- Holds the outer ring of a servo motor's front ball bearing in its housing.
- Datum: the bearing's rear face, on the shaft axis; distances run rearward.
- Bearing 6004: outside 42 mm, inner ring 27 mm across its land. Its seals, 37 mm across, lie 0.3 mm below the ring's face and must not be touched.
- Housing: the bearing bore ends in a flat face at 2 mm.
- Four M4 screws come through the housing from the front, on a 53 mm circle at 0, 90, 180 and 270°. Their tips reach 7.3 mm.
- A shaft collar of 23.8 mm turns inside at 2,000 rpm.
- Room: 80 mm across, and 16 mm rearward to the winding.
- Load: about 1 kN from each screw. A 120 N spring pushes the rotor forward, away from this part.
- Warm, greasy air at about 105 °C.
- 3,000 a year.

The screws must press on the bearing's outer ring and on nothing else. A 41.9 mm spigot enters the housing bore and stands 2.3 mm proud of the flange. The housing face is at 2 mm, so a 0.3 mm gap stays open there and all the clamping force reaches the ring.

Inside the spigot, a relief 36 mm across and 1 mm deep clears the inner ring and all but the sunken edge of the seal. The 26 mm bore leaves 1.1 mm all round the turning collar.

The flange is 62 mm across, which leaves 2.5 mm outside the M4 threads. It is 5 mm thick, so each screw has 5 mm of thread and ends flush with the back. No nuts are needed in a place that no spanner reaches.

Every face is round and can be turned from bar in one chucking, so free-cutting steel suits it. The holes are then tapped in a jig and the part is zinc plated.

CAD program (CadQuery, mm):

```python
"""Bearing cap. Drawn onto the front bearing's outer ring by the four screws that come through the housing."""

import cadquery as cq

LEAD_IN = 0.5
CAP_CIRCLE = 53
CLIP_ROOM_D = 36
FRONT_BEARING = (20, 42, 12, 27)
CAP_D, CAP_T, CAP_SPIGOT_H, CAP_BORE, CAP_RELIEF = 62, 5, 2.3, 26, 1

CAP_PROFILE = [(FRONT_BEARING[1] / 2 - 0.05 - LEAD_IN, 0), (FRONT_BEARING[1] / 2 - 0.05, LEAD_IN), (FRONT_BEARING[1] / 2 - 0.05, CAP_SPIGOT_H),
               (CAP_D / 2 - LEAD_IN, CAP_SPIGOT_H), (CAP_D / 2, CAP_SPIGOT_H + LEAD_IN), (CAP_D / 2, CAP_SPIGOT_H + CAP_T)]
CAP_BORE_PROFILE = [(CLIP_ROOM_D / 2, 0), (CLIP_ROOM_D / 2, CAP_RELIEF), (CAP_BORE / 2, CAP_RELIEF), (CAP_BORE / 2, CAP_SPIGOT_H + CAP_T)]

cap = (
    cq.Workplane("XZ")
    .polyline(CAP_PROFILE + CAP_BORE_PROFILE[::-1])
    .close()
    .revolve(360, (0, 0, 0), (0, 1, 0))
)
screw_holes = (
    cq.Workplane("XY")
    .polarArray(CAP_CIRCLE / 2, 0, 360, 4)
    .circle(4 / 2)
    .extrude(CAP_SPIGOT_H + CAP_T)
)

result = cap.cut(screw_holes)
```
